Each side of a crate carrier's deck slides out on five 22 mm tubes, and this part joins them into one frame under the crates' outer feet. The datum is the load surface above the middle tube: the tubes' axes lie 51 mm below it, 212 mm apart, and run 17 mm outward past a flat ledge's outer edge. The ledge is 2 mm thick and flush with the load surface. A 25 mm rail stands with its inner side 39 mm outside that edge and its legs 458 mm to each side of the middle. Below the load surface, 3 mm end plates at the legs, braced to the outermost tubes, and 3 mm gussets on the three inner tubes are welded to this part and lead the rail's load into the tubes. Crates put about 370 N on the frame and push the rail outward with 400 N, 155 mm above the surface. It works outdoors, mass counts, and 200 are needed a year.

The ledge, the tubes and the rail lie at three different places, and an angle reaches them all. Its 40 mm flange continues the load surface from the ledge to the rail. Its 50 mm web comes down to the tubes. It is 924 mm long, which reaches just past the middle of both rail legs.

The web has five round notches of 22.2 mm and sits astride the tubes, so each can be welded on both faces while 40 mm of web stays whole above it. The piece is laser cut and folded from 2 mm S355 with an inside radius of 3 mm. The end plates and gussets hold up the flange, which would yield at the rail's legs without them, and the stronger steel lets me stay at 2 mm; another millimetre would add about 0.6 kg to each side. Cut edges are broken by 0.3 mm, since hands grip here to slide the frame.

The part in build123d (millimetres):

```python
"""Wing angle. Its web straddles the five tubes.

x runs from the middle tube, y outward from the carrier's middle and z up from the ground:
the load surface lies at z = 510 and the ledge's outer edge at y = 391.
"""

from build123d import *

Y = Vector(0, 1, 0)
EDGE_BREAK = 0.3  # on the cut edges of pieces that are too large for the tumbler
DECK_Z = 510
WING_X = -65
WING_STEP = 212
WING_XS = [WING_X + k * WING_STEP for k in range(-2, 3)]
WING_Z = 459
ANGLE, ANGLE_T, ANGLE_BEND, ANGLE_Y, ANGLE_FOOT, ANGLE_HALF, ANGLE_NOTCH = 40, 2, 3, 390, 460, 462, 22.2


def rod(d, start, way, length):
    return Solid.make_cylinder(d / 2, length, Plane(start, z_dir=way))


def folded(plane, points, t, width, radius=None):
    """Sheet folded along the middle line through points, width long from the plane; the inside radius is t if none is given."""
    with BuildPart() as p:
        with BuildSketch(plane):
            with BuildLine() as line:
                FilletPolyline(*points, radius=(radius or t) + t / 2)
            trace(line.edges(), line_width=t)
        extrude(amount=width)
    return p.part


def brushed(sheet, t):
    """A sheet piece with its cut edges broken on both sides, round holes apart."""
    cut_faces = sheet.faces().filter_by(lambda face: 2 * face.area < t * face.outer_wire().length)
    cut_edges = cut_faces.edges().filter_by(lambda edge: not edge.is_closed)
    return chamfer([edge for face in sheet.faces() if face not in cut_faces for edge in face.edges() if edge in cut_edges], EDGE_BREAK)


WING_STEPS = [x - WING_X for x in WING_XS]

y, z = ANGLE_Y + ANGLE_T / 2, DECK_Z - ANGLE_T / 2
with BuildPart() as p:
    add(folded(Plane.YZ.offset(-ANGLE_HALF), [(y, ANGLE_FOOT), (y, z), (ANGLE_Y + ANGLE, z)], ANGLE_T, 2 * ANGLE_HALF, ANGLE_BEND))
    add([rod(ANGLE_NOTCH, (x, ANGLE_Y, WING_Z), Y, ANGLE_T) for x in WING_STEPS], mode=Mode.SUBTRACT)

result = brushed(p.part, ANGLE_T)
```
